Design the link between shoulder and elbow of a heavy robot; 300 a year, in spray and grit. Datum: shoulder axis along y, x to the rear, z up the link.

- Shoulder reducer: flange Ø326 seats at y = −80, spigot Ø276 × 32, M12 on Ø300 at fifteen of sixteen even places, none at the spring's pin. Peak torque 12 250 N m.
- Elbow reducer at z = 1135: face Ø212 at y = −205, pilot Ø114, twelve M16 threads on Ø170. Peak torque 9300 N m.
- A gas spring pushes with 40 kN on a pin at x = −146, z = 43. Its eye is 80 wide, centred on y = −185; the pin steps from Ø56 to Ø45. Its other end turns on a fixed pivot, 554 behind the shoulder axis and 112 below it. The Ø90 spring swings in that plane while the link tilts from 60° back to 80° forward.
- The turret's housing ends at y = −32, out to radius 215 round the shoulder: stay beyond it there.
- Above z = 700 the elbow turns alongside: stay beyond y = −135. Within 230 of its axis its stops reach y = −176; only the buffers' lug stands between them.
- End buffers: two with M10 studs at radius 245 round the shoulder, two with M8 at 200 round the elbow.
- A conduit runs up the outside on two brackets.

The two reducers sit in different planes and the elbow needs room beside the link, so the link bows outward between them. A curved hollow box resists both bending and the twist from the offset load. Ductile iron, sand-cast lying down round cores, makes it in one piece. The pattern is drawn from the sand along y, and square sides would tear it. So the sides taper by about 1° both ways from a parting line at y = −190, where they carry up to 3.5 mm more iron. The disc, lugs and pads taper from their roots.

The walls are 11 to 15 mm thick, save along the bevelled outer edges: there the core's corner is square and leaves only 7 mm. A 6 mm bevel on the core, which the model still lacks, brings them to 11 mm. Low down, the outer wall over the spring grows to 22 mm, because the box is open there to let the spring swing. A closed disc of Ø398 takes the shoulder reducer, and a web with a rib carries its load up into the box.

The spring's pin is held on both sides of the eye, by a Ø56 seat outside and a Ø45 seat inside, so 40 kN doesn't hang on one end. A rib ties the outer lobe to the disc.

At the elbow a 25 mm web is clamped to the reducer by bolts from outside, in a recess that takes a cap. Cast lugs carry the buffers, on flats milled square across the draft, and pads the brackets.

CAD program (FreeCAD, mm):

```python
"""Lower arm."""

import math
import FreeCAD as App
import Part
from FreeCAD import Vector

ARM_LENGTH = 1135  # axis 2 to axis 3
UP = Vector(0, 0, 1)
NEAR = Vector(0, -1, 0)
FAR = Vector(0, 1, 0)
REAR = Vector(1, 0, 0)
XZ = App.Rotation(REAR, 90)
YZ = App.Rotation(Vector(1, 1, 1), 120)
STOCK = 3  # left on castings where they are machined
DRAFT = math.tan(math.radians(1))  # of the pattern, which is drawn along y
LEAD_IN, SEAL_LEAD = 0.5, 1.5  # chamfer on seats, spigots and shaft ends; where an O-ring or a lip seal passes
PITCH = {3: 0.5, 5: 0.8, 6: 1, 8: 1.25, 10: 1.5, 12: 1.75, 16: 2}
TAP_DRILL = {3: 2.5, 5: 4.2, 6: 5, 8: 6.8, 10: 8.5, 12: 10.2, 16: 14}
CLEAR = {3: 3.4, 5: 5.5, 6: 6.6, 8: 9, 10: 11, 12: 13.5, 16: 17.5}


def facing(spot, way):
    """The placement at spot that looks along way."""
    way = Vector(way).normalize()
    first = FAR if abs(way.x) > 0.5 else REAR
    first = first - way * first.dot(way)
    return App.Placement(Vector(spot), App.Rotation(first, way.cross(first), way, "ZXY"))


def ring(centre, way, radius, angles):
    """Points on a bolt circle; a count gives even steps, the first half a step from the x axis."""
    angles = [(k + 0.5) * 360 / angles for k in range(angles)] if isinstance(angles, int) else angles
    plane = facing(centre, way)
    return [plane.multVec(Vector(*toward(radius, a))) for a in angles]


# Holes are (spots, way, d, depth, tap): drilled against way; tap: the thread's depth, 0 if plain
def tapped(spots, way, size, thread):
    return spots, way, size, thread + 3 * PITCH[size], thread


def gauge(spot, way, depth=8):
    """One of the two reamed holes that a pin gauge lines up when an axis is at zero"""
    return [spot], way, 6, depth, 0


def cleared(spots, way, size, depth):
    return spots, way, CLEAR[size], depth, 0


RV2_FLANGE, RV2_TAIL, RV2_BACK = 326, 276, 80
RV2_CASE_BOLTS = (150, [16.4 + 22.5 * k for k in range(16) if k != 8])
RV3_PILOT = 114
RV3_CARRIER_BOLTS = (85, 12)
PILOT_HEIGHT = 4


def toward(distance, degrees):
    return distance * math.cos(math.radians(degrees)), distance * math.sin(math.radians(degrees))


BALANCER_Y = -185
EYE_WIDTH = 80
PIN_D = 56
PIN_SHANK = 45
EYE_INNER, EYE_OUTER = BALANCER_Y + EYE_WIDTH / 2 + 1, BALANCER_Y - EYE_WIDTH / 2 - 1
FRONT_PIN, LOBE_RADIUS = (-146, 43), 78  # balancer pivot: x, z; the draft adds to the lobe, which has to pass the turret
DISC_RADIUS, DISC_INNER, DISC_OUTER = 199, -36, -135
HEAD_RADIUS, ARM_WALL, ARM_CHAMFER = 146, 11, 14
PARTING_Y, PARTING_RUN = -190, 200  # the pattern's parting line, and how far the sides taper each way from it
ARM_HALF_WIDTHS = [(186, 280), (168, 355), (141, 500), (127, 690), (132, 860), (143, 1030), (HEAD_RADIUS, ARM_LENGTH)]  # x, z
ARM_OUTER = [(-256, -50), (-270, 43), (-318, 280), (-362, 500), (-385, 720), (-362, 950), (-320, ARM_LENGTH), (-280, 1300)]  # y, z
CHEEK_EXTRA = 9  # the outer wall is thicker where it hangs over the balancer
ARM_INNER = [(-39, 222), (-6, 290), (6, 350), (-16, 425), (-103, 575), (-166, 725), (-181, 850), (-181, 950)]
ARM_MOUTH = [(168, 355), (80, 297), (24, 232)]  # the edge of the opening in which the balancer swings
HUB_WEB = [(130, 245, 120), (167, 356), (-162, 356), (-181, 280), (-219, 56), (-213, 8)]  # from the disc up into the arm
HUB_ROOM = [(-178, 110), (-168, 280), (-146, 365), (154, 365), (118, 250), (160, 110)]
HUB_RIB = [(20, 345), (126, 390, 90), (130, 540), (180, 540), (180, 345)]  # x, z: the web's outer wall runs out along the arm's rear wall
LOBE_RIB = [(-230, 32), (-218, 32), (-200, 100, 45), (-154, 100, 7), (-154, 116, 7), (-230, 116)]  # x, z: ties the lobe to the disc over the balancer's eye
LOBE_LIP = [(-150, 12), (-232, 12), (-232, -27), (-215, -27)]  # y, z
ELBOW_OUTPUT_Y, HEAD_WEB_Y, HEAD_CAP_Y, HEAD_CAP_D = -205, -230, -262, 236
ELBOW_OUTPUT = (0, ELBOW_OUTPUT_Y, ARM_LENGTH)
ARM_BOSSES = [((-88, -392, 830), 36), ((88, -392, 830), 36), ((-114, -354, 374), 36), ((-100, -338, 243), 40)]  # top, diameter
CLAMP_PADS, BRACKET_SPAN = [(0, -362, 308), (0, -378, 938)], 28
PIN_HEAD_Y = -246
# Each lug carries two dampers: z, inner, outer, angles, y, damper_radius, damper_y, thread
LUGS = [
    (0, 223, 285, (-31, -11), (DISC_INNER - 1, 44), 245, 18, 10),
    (ARM_LENGTH, 175, 228, (177, 198), (-183, -138), 200, -158, 8),
]
DAMPERS = []  # spot, way, thread
for lug_z, _, _, angles, _, damper_radius, damper_y, thread in LUGS:
    for side, a in zip((-1, 1), angles):
        x, z = toward(damper_radius, 90 - a)
        way = (side * math.cos(math.radians(a)), 0, -side * math.sin(math.radians(a)))
        DAMPERS.append(((x, damper_y, lug_z + z), way, thread))
# Round recesses: spot, way, d, depth, lead
ARM_SEATS = [
    ((0, -RV2_BACK, 0), FAR, RV2_FLANGE + 6, 0, 0),
    ((0, -RV2_BACK, 0), FAR, RV2_TAIL, 34, SEAL_LEAD),
    (ELBOW_OUTPUT, FAR, 230, 0, 0),
    (ELBOW_OUTPUT, FAR, RV3_PILOT, PILOT_HEIGHT + 2, LEAD_IN),
    ((0, HEAD_WEB_Y, ARM_LENGTH), NEAR, 206, 0, 0),
    ((0, HEAD_CAP_Y - 8, ARM_LENGTH), NEAR, HEAD_CAP_D, 8, 0),
    ((FRONT_PIN[0], PIN_HEAD_Y, FRONT_PIN[1]), NEAR, 116, 0, 0),
    ((FRONT_PIN[0], PIN_HEAD_Y, FRONT_PIN[1]), NEAR, PIN_D, 22, LEAD_IN),
    ((FRONT_PIN[0], EYE_INNER, FRONT_PIN[1]), NEAR, PIN_D - 2, 0, 0),
    ((FRONT_PIN[0], EYE_INNER, FRONT_PIN[1]), NEAR, PIN_SHANK, 32, 0),  # the pin's own chamfer leads it in
    *[(spot, way, 5 * thread + 3, 0, 0) for spot, way, thread in DAMPERS],  # flats for the dampers, across the lugs' draft
    ((HEAD_RADIUS + 1, -195, ARM_LENGTH), REAR, 16, 0, 0),  # and for the pin gauge
]
ARM_HOLES = [
    tapped(ring((0, -RV2_BACK, 0), FAR, *RV2_CASE_BOLTS), FAR, 12, 25),
    cleared(ring(ELBOW_OUTPUT, NEAR, *RV3_CARRIER_BOLTS), FAR, 16, 30),
    tapped([top for top, _ in ARM_BOSSES], NEAR, 8, 14),
    tapped([(x + side * BRACKET_SPAN / 2, y, z) for x, y, z in CLAMP_PADS for side in (-1, 1)], NEAR, 6, 15),
    *[tapped([spot], way, thread, 12) for spot, way, thread in DAMPERS],
    gauge((DISC_RADIUS, DISC_INNER - 10, 0), REAR),
    gauge((HEAD_RADIUS + 1, -195, ARM_LENGTH), REAR),
]


def rounded_path(corners, closed=True):
    """Edges along corners (u, v) or (u, v, radius)."""
    points, edges, stops = [Vector(c[0], c[1], 0) for c in corners], [], []
    for k, (corner, p) in enumerate(zip(corners, points)):
        if len(corner) < 3:
            stops.append((p, None, p))
            continue
        a, b = (points[k - 1] - p).normalize(), (points[(k + 1) % len(points)] - p).normalize()
        half = a.getAngle(b) / 2
        run = corner[2] / math.tan(half)
        stops.append((p + a * run, p + (a + b).normalize() * (corner[2] * (1 / math.sin(half) - 1)), p + b * run))
    for k, (start, middle, end) in enumerate(stops):
        if middle is not None:
            edges.append(Part.Arc(start, middle, end).toShape())
        if closed or k + 1 < len(stops):
            following = stops[(k + 1) % len(stops)][0]
            if (following - end).Length > 1e-6:
                edges.append(Part.LineSegment(end, following).toShape())
    return edges


def outline(corners):
    return Part.Face(Part.Wire(rounded_path(corners)))


def inset(corners, by):
    """The corners of an outline, moved inward."""
    points = [Vector(c[0], c[1], 0) for c in corners]
    turn = math.copysign(1, sum(a.cross(b).z for a, b in zip(points, points[1:] + points[:1])))
    out = []
    for k, (corner, p) in enumerate(zip(corners, points)):
        a, b = (p - points[k - 1]).normalize(), (points[(k + 1) % len(points)] - p).normalize()
        q = p + Vector(-a.y - b.y, a.x + b.x, 0) * (turn * by / (1 + a.dot(b)))
        out.append((q.x, q.y, *[max(r - by * math.copysign(1, turn * a.cross(b).z), 1) for r in corner[2:]]))
    return out


def rectangle(u0, u1, v0, v1, *radius):
    return [(u0, v0, *radius), (u1, v0, *radius), (u1, v1, *radius), (u0, v1, *radius)]


def sector(inner, outer, angles, z=0):
    """A lug between two angles from upright."""
    return [(u, z + v) for u, v in (toward(r, 90 - a) for r, a in ((inner, angles[0]), (outer, angles[0]), (outer, angles[1]), (inner, angles[1])))]


def disc(radius, u=0, v=0):
    return Part.Face(Part.Wire([Part.Circle(Vector(u, v, 0), UP, radius).toShape()]))


def across_y(shape, y=0):
    """A shape drawn in (x, z), put at y."""
    return shape.transformed(App.Placement(FAR * y, XZ).toMatrix())


def prism(sketch, axis, start, end):
    """A sketch drawn along an axis. Across x it is in (y, z), across y in (x, z)."""
    sketch = outline(sketch) if isinstance(sketch, list) else sketch
    along, turn = {"x": (REAR, YZ), "y": (FAR, XZ)}[axis]
    return sketch.transformed(App.Placement(along * start, turn).toMatrix()).extrude(along * (end - start))


def drafted(corners, start, end):
    """An outline drawn along y, that narrows by the draft from its root at start to its own size at end."""
    return Part.makeLoft([across_y(Part.Wire(rounded_path(inset(corners, -abs(end - y) * DRAFT))), y) for y in (start, end)], True, True)


def rod(d, spot, way, start, end):
    """A cylinder on the line through spot, between two distances along way."""
    return Part.makeCylinder(d / 2, end - start, Vector(0, 0, start)).transformed(facing(spot, way).toMatrix())


def spun(corners, spot, way):
    """An outline in (radius, height), turned about the line through spot."""
    solid = across_y(outline(corners)).revolve(Vector(0, 0, 0), UP, 360)
    return solid.transformed(facing(spot, way).toMatrix())


def drilled(spots, way, d, depth, tap):
    """What the drills and taps take away. Threads are plain, at the major diameter."""
    r = (TAP_DRILL[d] if tap else d) / 2
    mouth = [(d / 2, STOCK), (d / 2, -tap), (r, -tap)] if tap else [(r, STOCK)]
    shape = [(0, STOCK), *mouth, (r, -depth), (0, -depth - r * math.tan(math.radians(31)))]
    return [spun(shape, spot, way) for spot in spots]


def milled(spot, way, d, depth, lead, above=STOCK + 0.5):
    """The cut of a seat's machining."""
    r = d / 2
    mouth = [(r + lead, above), (r + lead, 0), (r, -lead)] if lead else [(r, above)]
    return spun([(0, above), *mouth, (r, -depth), (0, -depth)], spot, way)


def spline(points, *tangents):
    curve = Part.BSplineCurve()
    if tangents:
        curve.interpolate(Points=points, InitialTangent=tangents[0], FinalTangent=tangents[1])
    else:
        curve.interpolate(Points=points)
    return curve.toShape()


def arm_side(less=0):
    """The lower arm seen along axis 2. The room inside it (less by a wall) is open at the mouth and ends under the head. Below 0, less swells the outside for the draft."""
    pin, r = Vector(FRONT_PIN[0], FRONT_PIN[1], 0), LOBE_RADIUS - less
    flank = [Vector(x - less, z, 0) for x, z in ARM_HALF_WIDTHS]
    start, low, end = (pin + Vector(*toward(r, a)) for a in (172, 255, 333))
    front_points = [start, *[Vector(-p.x, p.y, 0) for p in flank]]
    front = spline(front_points, Vector(*toward(1, 82)), FAR)
    rear = spline(flank[1:], Vector(*toward(1, 102)), FAR)
    head = Part.Arc(front_points[-1], Vector(0, ARM_LENGTH + HEAD_RADIUS - less, 0), flank[-1]).toShape()
    if less > 0:
        low = pin + Vector(*toward(r, 212))
        lobe = Part.Arc(start, pin + Vector(*toward(r, 190)), low).toShape()
        mouth = rounded_path([(flank[1].x, flank[1].y), (250, 345), (250, -60), (-260, -60), (-260, -10), (low.x, low.y)], closed=False)
        side = Part.Face(Part.Wire([front, head, rear, *mouth, lobe]))
        return side.cut(disc(HEAD_RADIUS - 8, 0, ARM_LENGTH)).cut(outline(rectangle(-200, 200, ARM_LENGTH - 85, 1400))).Faces[0]
    (x0, z0), *bends = ARM_MOUTH
    mouth = rounded_path([(x0 - less, z0), *[(x - less, z + less / 2, 80) for x, z in bends], (end.x, end.y)], closed=False)
    return Part.Face(Part.Wire([front, head, rear, *mouth, Part.Arc(start, low, end).toShape()]))


def arm_sides():
    """The lower arm's sides, which taper both ways from the parting line."""
    sections = [(PARTING_Y - PARTING_RUN, 0), (PARTING_Y, -PARTING_RUN * DRAFT), (PARTING_Y + PARTING_RUN, 0)]
    return Part.makeLoft([across_y(arm_side(less).OuterWire, y) for y, less in sections], True, True)


def hub_side(less=0):
    """The shoulder's disc and its web, seen along axis 2. Less takes the draft off the edges that lie outside the arm."""
    r = DISC_RADIUS - less
    (x0, z0, bend), (x1, z1), *front = HUB_WEB
    web = rounded_path([toward(r, 18), (x0 - less, z0, bend), (x1 - less, z1), *front, (-r, 0)], closed=False)
    return Part.Wire([Part.Arc(Vector(-r, 0, 0), Vector(0, -r, 0), Vector(*toward(r, 18))).toShape(), *web])


def arm_front(less=0):
    """The lower arm seen from the front: it bows outward, round the folded forearm."""
    outer = [Vector(y + less + CHEEK_EXTRA * (less > 0 and z < ARM_MOUTH[0][1]), z, 0) for y, z in ARM_OUTER]
    inner = [Vector(y - 1.1 * less, z, 0) for y, z in ARM_INNER]
    a, b, c, d = outer[0], outer[-1], inner[0], inner[-1]
    top = rounded_path([(b.x, b.y), (d.x, b.y), (d.x, d.y)], closed=False)
    bottom = rounded_path([(c.x, c.y), (c.x, a.y), (a.x, a.y)], closed=False)
    return Part.Face(Part.Wire([spline(outer), *top, spline(inner, Vector(*toward(1, 62)), FAR), *bottom]))


def arm_casting():
    wall, pin, head = ARM_WALL, (FRONT_PIN[0], 0, FRONT_PIN[1]), (0, 0, ARM_LENGTH)
    skin = arm_sides().common(prism(arm_front(), "x", -300, 300)).Solids[0]
    outer_face = min(skin.Faces, key=lambda f: f.CenterOfMass.y)
    skin = skin.makeChamfer(ARM_CHAMFER, [e for e in outer_face.Edges if e.CenterOfMass.z > 400 or e.CenterOfMass.x < -150])
    room = prism(arm_side(wall), "y", -420, 40).common(prism(arm_front(wall + 2), "x", -300, 300)).Solids[0]
    lip = prism(LOBE_LIP, "x", -240, -170).cut(rod(2 * (LOBE_RADIUS - wall), pin, NEAR, 0, 300))
    ribs = [prism(HUB_RIB, "y", DISC_OUTER, DISC_OUTER + wall), prism(LOBE_RIB, "y", EYE_OUTER - 2, DISC_OUTER)]
    for kept in [rod(2 * LOBE_RADIUS + 30, pin, NEAR, -EYE_OUTER + 2, 300), lip, *ribs]:
        room = room.cut(kept)
    arm = skin.cut(room)
    arm = arm.fuse(Part.makeLoft([across_y(hub_side((y - DISC_OUTER) * DRAFT), y) for y in (DISC_OUTER, DISC_INNER)], True, True))
    arm = arm.cut(prism(outline(HUB_ROOM).cut(disc(DISC_RADIUS - 3)).Faces[0], "y", DISC_OUTER + wall, DISC_INNER - 16))

    added = [rod(96, pin, FAR, EYE_INNER + 2, DISC_OUTER + 1), rod(PIN_D - 4, pin, FAR, EYE_INNER - STOCK, EYE_INNER + 3)]
    for top, d in ARM_BOSSES:
        root = -24 if d < 40 else -34
        added.append(spun([(0, 0), (d / 2, 0, 4), (d / 2 + 5, root), (0, root)], top, NEAR))
    for z, inner, outer, angles, y, *_ in LUGS:
        added.append(drafted(inset(sector(inner, outer, angles, z), -1), *y))  # 1 more all round, for the dampers' flats
    for (x, y, z), height in zip(CLAMP_PADS, (44, 22)):
        added.append(drafted(rectangle(x - 26, x + 26, z - 13, z + 13, 10), y + height, y))
    for solid in added:
        arm = arm.fuse(solid)

    arm = arm.cut(spun([(0, 0), (184, 0), (184, -RV2_BACK - 1), (164, -RV2_BACK - 1), (164, -RV2_BACK + STOCK), (RV2_TAIL / 2 - STOCK, -RV2_BACK + STOCK), (RV2_TAIL / 2 - STOCK, -113), (RV2_TAIL / 2 + 1, -113), (RV2_TAIL / 2 + 1, -123, 4), (0, -123)], (0, 0, 0), FAR))
    inner_cup = [(0, -100), (127, -100), (127, ELBOW_OUTPUT_Y - 1), (113, ELBOW_OUTPUT_Y - 1), (113, ELBOW_OUTPUT_Y + STOCK), (35, ELBOW_OUTPUT_Y + STOCK), (35, HEAD_WEB_Y - STOCK), (101, HEAD_WEB_Y - STOCK), (101, HEAD_WEB_Y + 1)]
    outer_cup = [(111, HEAD_WEB_Y + 1), (111, HEAD_CAP_Y - STOCK), (115, HEAD_CAP_Y - STOCK), (115, HEAD_CAP_Y - 8), (122, HEAD_CAP_Y - 8), (124, -400), (0, -400)]
    arm = arm.cut(spun(inner_cup + outer_cup, head, FAR))
    return arm.cut(spun([(0, -320), (62, -320), (60, PIN_HEAD_Y + 1), (56, PIN_HEAD_Y + 1), (56, PIN_HEAD_Y - STOCK), (25, PIN_HEAD_Y - STOCK), (25, BALANCER_Y), (19.5, BALANCER_Y), (19.5, EYE_INNER + 32), (0, EYE_INNER + 32)], pin, FAR))


piece = arm_casting()
for seat in ARM_SEATS:
    piece = piece.cut(milled(*seat))
for row in ARM_HOLES:
    piece = piece.cut(drilled(*row))

result = piece.removeSplitter()
Part.show(result)
```
